Roller cages in a small slide creep slowly along their grooves, and a small catch on each end of each guide bar must keep them from running out. The bar's end face is 10.4 mm wide and 6 mm high, with an M2.5 thread at mid-height 4.4 mm from its roller-side edge; beyond that edge, the cage's 0.8 mm strip is centred 0.55 mm out and the fixed rail slides past 1.1 mm out, while the table's ceiling is level with the bar's top. The catch feels only the cage's push, never the table's stops, works dry indoors, and 8,000 are needed a year.

At 8,000 a year a flat plate earns a simple die: the hole is pierced, the outline blanked, then the hole is countersunk and the plate tumbled. Stainless 304 needs no coating afterwards.

The width is settled between the cage and the rail. At 10.2 mm, with the hole in the middle, the plate reaches 0.7 mm past the bar's edge. It covers 0.55 mm of the cage's strip and still clears the passing rail by 0.4 mm. Because the hole is central, the same plate fits either end of a bar and works either way up.

The height of 5.8 mm leaves 0.1 mm to the ceiling above. Thickness is 1.5 mm, so the 90 degree countersink for an M2.5 head, 1 mm deep, leaves 0.5 mm of straight hole. Corners have a 1 mm radius.

The part in build123d (millimetres):

```python
"""Bar stopper."""

from collections import namedtuple
from build123d import *

Thread = namedtuple("Thread", "d pitch")
M2_5 = Thread(2.5, 0.45)
M3 = Thread(3, 0.5)
M4 = Thread(4, 0.7)
CLEAR = {M2_5: 2.7, M3: 3.4, M4: 4.5}
SUNK_HEAD = {M2_5: 4.7, M3: 6.72}  # ISO 7046 and ISO 10642
STOPPER_T, STOPPER_H, STOPPER_R = 1.5, 5.8, 1
BAR_STOPPER_W = 10.2
width = BAR_STOPPER_W

with BuildPart() as plate:
    with BuildSketch():
        RectangleRounded(width, STOPPER_H, STOPPER_R)
    extrude(amount=STOPPER_T)
    with Locations((0, 0, STOPPER_T)):
        CounterSinkHole(CLEAR[M2_5] / 2, SUNK_HEAD[M2_5] / 2, counter_sink_angle=90)

result = plate.part
```
